Four small cameras look out through a robot's dome, and each needs a stand that holds its lens axis 58 mm above the lid's floor. The camera is 38 mm square, weighs 28 g and has two M3 threads in its back, at opposite corners of a 28 mm square, with its lead leaving from the middle; the floor has two 3.4 mm holes, 24 mm apart and 13 mm behind the camera's back, which can only be reached from below once the dome is on. The space is sheltered but shaken by driving, and 800 stands are made a year.

With 28 g to carry, stiffness and easy fitting matter more than strength. One L of 2 mm 5052, laser cut and bent once, gives both without a tool.

It is 40 mm wide, just over the camera, so the case is backed across its whole width. The upright is 78 mm tall: 58 up to the lens axis and 20 above it. Two 3.4 mm holes match the camera's diagonal threads, and a 12 mm hole in the middle lets the lead straight out.

The 22 mm foot runs back from the camera and holds two M3 clinch nuts, so the screws can come up through the floor with nobody holding a nut inside the dome.

The model, in FreeCAD:

```python
"""Camera bracket. The origin is on the lens axis, at the camera's back: y runs up, z the way the camera looks, and the lid's floor lies at y = -58."""

import math

import FreeCAD as App
import Part
from FreeCAD import Vector

Y = Vector(0, 1, 0)
Z = Vector(0, 0, 1)
SIDES = (1, -1)  # left, right
ENDS = (-1, 1)  # lower, upper
CLEAR = {3: 3.4, 4: 4.5, 6: 6.6}
CLINCH = {3: (4.2, 6.3, 1.5), 4: (5.4, 7.9, 2)}  # hole, body, height
THIN = 2
THICK = 3
FLANGE = 22
LID_Z = 511
WINDOW_Z = 570
CAMERA = (38, 38, 12)
CAMERA_HOLES = 28
CAMERA_Z = WINDOW_Z + 1
CAMERA_BRACKET_W, CAMERA_FOOT_HOLES, CAMERA_FOOT = 40, 24, 13


def corners(width, length):
    return [(i * width / 2, j * length / 2) for i in SIDES for j in ENDS]


CAMERA_SCREW_AT = [Vector(x, y, -THIN) for x, y in corners(CAMERA_HOLES, CAMERA_HOLES)[::3]]
CAMERA_FOOT_AT = [Vector(side * CAMERA_FOOT_HOLES / 2, LID_Z - CAMERA_Z, -CAMERA_FOOT) for side in SIDES]


def folded(top, foot, flange, thickness, width):
    """A sheet that runs down from top to foot and is bent back there into a flange, with an inner radius of one thickness."""
    x = -width / 2
    inner, outer = thickness, 2 * thickness
    bend = Vector(x, foot + outer, -outer)
    middle = Vector(0, -math.sqrt(0.5), math.sqrt(0.5))

    a = Vector(x, top, 0)
    b = bend + Z * outer
    c = bend - Y * outer
    d = Vector(x, foot, -flange)
    e = Vector(x, foot + thickness, -flange)
    f = bend - Y * inner
    g = bend + Z * inner
    h = Vector(x, top, -thickness)
    section = Part.Wire([
        Part.LineSegment(a, b).toShape(),
        Part.Arc(b, bend + middle * outer, c).toShape(),
        Part.LineSegment(c, d).toShape(),
        Part.LineSegment(d, e).toShape(),
        Part.LineSegment(e, f).toShape(),
        Part.Arc(f, bend + middle * inner, g).toShape(),
        Part.LineSegment(g, h).toShape(),
        Part.LineSegment(h, a).toShape(),
    ])
    return Part.Face(section).extrude(Vector(width, 0, 0))


def holes(places, way, d, depth=2 * THICK):
    return [Part.makeCylinder(d / 2, depth, place, way) for place in places]


foot = LID_Z + THIN - CAMERA_Z
bracket = folded(CAMERA[1] / 2 + 1, foot, FLANGE, THIN, CAMERA_BRACKET_W)
bracket = bracket.cut(
    holes(CAMERA_SCREW_AT, Z, CLEAR[3])
    + holes(CAMERA_FOOT_AT, Y, CLINCH[3][0])
    + holes([Vector(0, 0, 0)], -Z, 12)
)

result = bracket
Part.show(result)
```
